Under the thin plastic hood and nose of a small tracked machine, the left side needs a steel member that joins the front grille to a rear rib, carries the shells and one headlamp, and stands a downward push of 100 N at mid-length. Measured forward from the rib, outward from the hood's middle and up from the ground, the grille's side lies flat from 1,131 to 1,190 forward (the nose's window bares it from 1,176 on), with its outer face 241.5 out and 352 to 585 high, and the rib's foot is 724 to 766 high, 265 out. M6 screws with rubber spacers hold the shells at (1,076, 440), (1,076, 600), (1,026, 690), (736, 745) and (26, 745), forward and up, where the member's outer face must be 243.5 out for the first three, then 274 and 265; the second screw also holds the headlamp, by a lug on the member's inner face; the engine, whose flywheel reaches 770 forward, needs air and access, and 300 are built yearly.

The hood widens behind the nose and then narrows a little, so the panel follows it with two shallow bends of about 12 and 13°. I cut it from 2 mm DC01 by laser, bend it on the brake and coat it.

At the front it is a deep plate that laps the grille by 33 mm for welding and carries three of the screws. From just before the second bend only the top is needed. There it becomes an arm 38 mm high, running back to the rib, and leaves the engine's side open. The lower rear corner of the plate is cut on a slope, since so far below the arm it carries little.

Only the grille and the rib hold the panel up, 1,131 mm apart. With 100 N pressing down midway, the arm sees 100 × 1,131 / 4 = 28 N m, or 59 MPa. The same push from the side would bend it. The five holes are 6.6 mm, which gives the screws a little room to line up with the shells.

The part in build123d (millimetres):

```python
"""Left hood panel. x runs outward from the hood's middle and z up from the ground; y runs rearward, with the rib at y = 386."""

import math
from build123d import *

def toward(centre, reach, angle):
    return centre[0] + reach * math.cos(math.radians(angle)), centre[1] + reach * math.sin(math.radians(angle))


def bearing_of(a, b):
    """The angle at which b lies from a."""
    return math.degrees(math.atan2(b[1] - a[1], b[0] - a[0]))


CLEAR = {3: 3.4, 4: 4.5, 5: 5.5, 6: 6.6, 8: 9, 10: 11, 12: 13.5, 14: 15.5, 16: 17.5, 20: 22}
LOWER_WINDOW = (402, 541, -790)
FRAME_SHEET = 2
HOOD_PANEL = [(242.5, -778), (242.5, -570), (274, -425), (263.5, 386)]  # (x, y)
GRILLE_ZS = (352, 585)
SIDE_SCREWS = [(-690, 440), (-690, 600), (-640, 690), (-350, 745), (360, 745)]
RIB_Y = HOOD_PANEL[-1][1]


def corner_arc(a, b, c, radius):
    """Start, middle and end of the arc that rounds the corner at b."""
    half = (bearing_of(b, c) - bearing_of(b, a) + 180) % 360 / 2 - 90
    reach = radius / math.tan(math.radians(abs(half)))
    return toward(b, reach, bearing_of(b, a)), toward(b, math.hypot(reach, radius) - radius, bearing_of(b, a) + half), toward(b, reach, bearing_of(b, c))


def outline(*corners, plane=Plane.XY):
    """A polygon; a corner with a third number is rounded by it."""
    runs = [corner_arc(a, b, c, b[2]) if len(b) > 2 and b[2] else (b[:2],) for a, b, c in zip(corners[-1:] + corners, corners, corners[1:] + corners[:1])]
    with BuildSketch(plane) as shape:
        with BuildLine():
            for run, following in zip(runs, runs[1:] + runs[:1]):
                if len(run) > 1:
                    ThreePointArc(*run)
                if math.dist(run[-1], following[0]) > 1e-6:
                    Line(run[-1], following[0])
        make_face()
    return shape.sketch


def folded(path, thickness, radius, plane=Plane.XY):
    """The section of a bent sheet whose middle follows path; a third number is a bend's own inner radius."""
    ways = [bearing_of(a, b) for a, b in zip(path, path[1:])]
    faces = []
    for hand in (1, -1):
        faces.append([])
        for point, before, after in zip(path, ways[:1] + ways, ways + ways[-1:]):
            bend = (after - before + 180) % 360 - 180
            inner = point[2] if len(point) > 2 else radius
            corner = toward(point, thickness / 2 / math.cos(math.radians(bend / 2)), before + bend / 2 + 90 * hand)
            faces[-1].append((*corner, inner + thickness * (bend * hand < 0) if bend else 0))
    return outline(*faces[1], *faces[0][::-1], plane=plane)


def discs(diameter, centres, plane=Plane.XY):
    with BuildSketch(plane) as shape:
        with Locations(*centres):
            Circle(diameter / 2)
    return shape.sketch


def drill(diameter, centres, plane=Plane.XY, depth=None):
    """Holes along the plane's normal in the piece being built: right through, or from the plane to a depth."""
    extrude(discs(diameter, centres, plane if depth else plane.offset(-2000)), amount=depth or 4000, mode=Mode.SUBTRACT)


def beside(a, b, along, off):
    """The point that lies so far along from a to b, and so far to the left of that line."""
    return toward(toward(a, along, bearing_of(a, b)), off, bearing_of(a, b) + 90)


def side_mounts(side):
    """Where a screw passes a side panel's outer face; z points outward."""
    mounts = []
    for y, z in SIDE_SCREWS:
        a, b = next((a, b) for a, b in zip(HOOD_PANEL, HOOD_PANEL[1:]) if a[1] < y < b[1])
        (x, y), (out, back) = beside(a, b, y - a[1], -FRAME_SHEET / 2), toward((0, 0), 1, bearing_of(a, b) - 90)
        mounts.append(Location(Plane((side * x, y, z), (0, 0, 1), (side * out, back, 0))))
    return mounts


def screw_holes(mounts, diameter):
    for mount in mounts:
        drill(diameter, [(0, 0)], Plane(mount).offset(-5), 25)


side = 1

front, knee, foot = HOOD_PANEL[0][1], HOOD_PANEL[2][1], GRILLE_ZS[0] + 4
fold, end = (Vector(side * x, y) for x, y in HOOD_PANEL[1:3])
slant = Plane(fold, end - fold, (end - fold).cross(Vector(0, 0, 1)))
with BuildPart() as panel:
    extrude(folded([(side * x, y) for x, y in HOOD_PANEL], FRAME_SHEET, 3), amount=1000, dir=(0, 0, 1))
    corners = [(front, 556), (LOWER_WINDOW[2] + 12, foot), (knee - 10, foot), (knee - 10, 726), (RIB_Y + 5, 726), (RIB_Y + 5, 764), (-600, 764, 20), (-672, 700, 20), (-672, 618, 4), (-730, 618, 10)]
    extrude(outline(*corners, plane=Plane.YZ), amount=400, both=True, mode=Mode.INTERSECT)
    extrude(outline((25, foot - 1), (123, 470, 20), (123, 690), (133, 726), (145, 726), (145, foot - 1), plane=slant), amount=10, both=True, mode=Mode.SUBTRACT)
    screw_holes(side_mounts(side), CLEAR[6])

result = panel.part
```
